A welding robot's carriage runs on two profile rails, one on each of two welded box beams. This part lies between beam and rail.

- Beam top: 200 mm wide, 6,960 mm long with its end caps. Its outer edge is rounded with a radius of 34 mm. Datum: the beam's outer side and top.
- Rail: 34 mm wide, its middle 85 mm in from the datum side, its underside 30 mm above the beam. M8 screws every 80 mm.
- The rail needs a straight edge to lie against. The carriage's blocks, 70 mm wide, pass 7.5 mm above the rail's underside.
- A sheet cover hangs on the outer side, 21 mm in from the datum side, with M6 screws every 580 mm, 15 mm above the beam. It lies flat against this part, from 2 mm above the beam upward.
- Load per block: 6.5 kN down or 3 kN up, and 1.9 kN sideways.
- The beam distorts when it is welded; the rail must still lie straight.
- 25 machines a year.

The rail can't follow a welded beam, so the seat brings metal to mill after welding. I saw S355 flat bar, which welds to the beam without trouble, and face it on the frame from 35 to 30 mm. The cut leaves a shoulder 19 mm wide and 5 mm high along the rail's inner edge. The blocks pass 2.5 mm above it. The bar follows the distorted beam and the cut doesn't, so the shoulder's top is milled too wherever it stands more than 5 mm high.

A length of 2,320 mm is 29 screw pitches. The end holes then lie 40 mm from each end, the 80 mm pitch runs on across the joints, and one piece serves all places on both beams. The M8 threads are 17 mm deep, about two diameters, and stay blind, so they don't open the beam.

A width of 100 mm puts the outer edge where the cover hangs. The outer 13 mm reach over the beam's rounded edge, with a gap below them that grows to 2.6 mm. The weld on that side fills the gap and is ground flush with the seat's outer edge, or it would hold the cover off. Four M6 threads, 12 mm deep, go into that edge.

The model, in CadQuery:

```python
"""Rail seat.

The origin is the middle of its underside, on the beam's top and 71 mm in from the datum side; +y points outward.
seat_y and rail_y count from the middle between the two beams, beam_top from the floor.
"""

import cadquery as cq

PITCH = {3: 0.5, 4: 0.7, 5: 0.8, 6: 1, 8: 1.25, 10: 1.5, 12: 1.75, 16: 2, 24: 3}  # ISO 261 coarse
DRILL_POINT = 0.3  # of the diameter, at 118 degrees
BASE = (True, True, False)


def tapped(m, depth):
    """Cutter for a blind tapped hole, from its mouth at the origin down along -z."""
    drill_d = m - PITCH[m]
    drill_depth = depth + 3 * PITCH[m]
    tip = -drill_depth - DRILL_POINT * drill_d
    return (
        cq.Workplane("XZ")
        .polyline([
            (0, 0),
            (m / 2, 0),
            (m / 2, -depth),
            (drill_d / 2, -depth),
            (drill_d / 2, -drill_depth),
            (0, tip),
        ])
        .close()
        .revolve(360, (0, 0), (0, 1))
        .val()
    )


foot_t = 20
beam_h = 520
beam_top = foot_t + beam_h
seat_l, seat_w, seat_t, seat_y, shoulder_h = 2320, 100, 30, 254, 5
rail_y = 240
rail_w = 34
rail_pitch = 80
cover_screw_z = 13
cover_pitch = seat_l / 4
cover_z = beam_top + 2

seat_face = (
    cq.Workplane("XY")
    .box(seat_l, seat_w, shoulder_h + 1, centered=BASE)
    .translate((0, rail_y - rail_w / 2 - seat_y + seat_w / 2, seat_t))
)
rail_hole = tapped(8, 17)
cover_hole = tapped(6, 12)

result = (
    cq.Workplane("XY")
    .box(seat_l, seat_w, seat_t + shoulder_h, centered=BASE)
    .cut(seat_face)
    # rail
    .copyWorkplane(cq.Workplane("XY", origin=(0, rail_y - seat_y, seat_t)))
    .rarray(rail_pitch, 1, seat_l // rail_pitch, 1)
    .cutEach(lambda loc: rail_hole.moved(loc), True)
    # cover
    .copyWorkplane(cq.Workplane("ZX", origin=(0, seat_w / 2, cover_z + cover_screw_z - beam_top)))
    .rarray(1, cover_pitch, 1, 4)
    .cutEach(lambda loc: cover_hole.moved(loc), True)
)
```
